The balancer of a robot arm, a tube with a charged gas spring in it, swings through some 45° between two cast bearers, on one pin at each side, so 600 pins are needed a year. Measured inward from a bearer's outer face, a 50 mm bore runs to 46 mm, the swinging ring's flat begins at 51 mm, and a dry plain bush of 36 mm bore fills the ring's seat from 52 mm to its floor at 67 mm. The outer face has four M8 threads on a 94 mm circle; each pin takes up to 11.3 kN across its axis, must limit the ring's side play, and has to come out from outside in a dusty shop.

Everything is round about one axis, so the pin is turned, journal and spigot in one chucking to keep them in line.

A 50 mm spigot fills the bearer's bore and takes the side load there, so the screws only keep the pin in. It ends in a shoulder at 50.7 mm, 0.3 mm short of the ring. With one pin on each side, that sets the side play.

The 36 mm journal runs from there to 66.2 mm and stops 0.8 mm off the seat's floor. Less its end chamfer it fills 13 mm of the bush, which sees 11,300 / (36 × 13) = 24 MPa. The bush's middle is 8.8 mm from the shoulder, so the journal bends with 99 N m, or about 22 MPa.

Strength is therefore ample. I use quenched and tempered 42CrMo4 because the journal is ground to run in the bush. A 120 mm head, 12 mm thick, covers the bore and carries the four M8 screws.

With its four screw holes alone, the head would have nothing to draw the pin out by, and 46 mm of spigot with 0.06 mm of play can stick once dust and rust are in the bore. So the head has two M8 threads right through, opposite each other on the 94 mm circle and midway between screw holes, where the bearer's face is solid. Two of the pin's own M8 × 25 screws press on that face and push the pin out by 25 − 12 = 13 mm. If it still binds, fully threaded M8 × 70 screws push it 58 mm, which frees all 50.7 mm of the spigot. The threads are filled with grease against the dust. The gas spring must be let down before either pin is drawn, for it loads them even when the arm stands still. The balancer must also hang in a sling by then, for after 66.2 − 52 = 14.2 mm the journal is out of the bush and no longer carries it.

The model, in CadQuery:

```python
"""Trunnion pin. The bearer's outer face is z = 0, and the pin runs inward from it along -Z."""

import cadquery as cq

FIT = 0.06  # play of a spigot in its seat, taken off the spigot
LEAD = 1  # lead-in chamfer of seats
EDGE = 1  # chamfer of the square outside edges

BALANCER_Z = 181
RING_FLATS = 210
PIN_D, BUSH = 36, (40, 15)  # pins of the trunnions; their wrapped bushes: outside, length
BUSH_SEAT = BUSH[1] + LEAD  # the bush is pressed to its floor, which lies in the ring, clear of the tube
CAP_D, CAP_T, CAP_SCREW_R = 120, 12, 47
CHEEK_FACE = BALANCER_Z + 156

TRUNNION_SHOULDER = CHEEK_FACE - BALANCER_Z - RING_FLATS / 2 - 0.3
TRUNNION_LENGTH = TRUNNION_SHOULDER + BUSH_SEAT - 0.5

PIN_R = (PIN_D - FIT) / 2
SPIGOT_R = (50 - FIT) / 2
CAP_R = CAP_D / 2

TRUNNION_PROFILE = [
    (0, -TRUNNION_LENGTH),
    (PIN_R - EDGE, -TRUNNION_LENGTH),
    (PIN_R, -TRUNNION_LENGTH + EDGE),
    (PIN_R, -TRUNNION_SHOULDER),
    (SPIGOT_R - EDGE, -TRUNNION_SHOULDER),
    (SPIGOT_R, -TRUNNION_SHOULDER + EDGE),
    (SPIGOT_R, 0),
    (CAP_R - EDGE, 0),
    (CAP_R, EDGE),
    (CAP_R, CAP_T - 3),
    (CAP_R - 3, CAP_T),
    (28, CAP_T),
    (25, CAP_T + 4),
    (0, CAP_T + 4),
]

result = (
    cq.Workplane("XZ")
    .polyline(TRUNNION_PROFILE)
    .close()
    .revolve(360, (0, 0, 0), (0, 1, 0))
    # clearance holes for the M8 cap screws
    .copyWorkplane(cq.Workplane("XY", origin=(0, 0, CAP_T)))
    .polarArray(CAP_SCREW_R, 0, 360, 4)
    .hole(9, CAP_T + 1)
    # M8 right through: screws in these push the pin out, off the bearer's face
    .copyWorkplane(cq.Workplane("XY", origin=(0, 0, CAP_T)))
    .polarArray(CAP_SCREW_R, 45, 360, 2)
    .hole(8, CAP_T + 3)
)
```
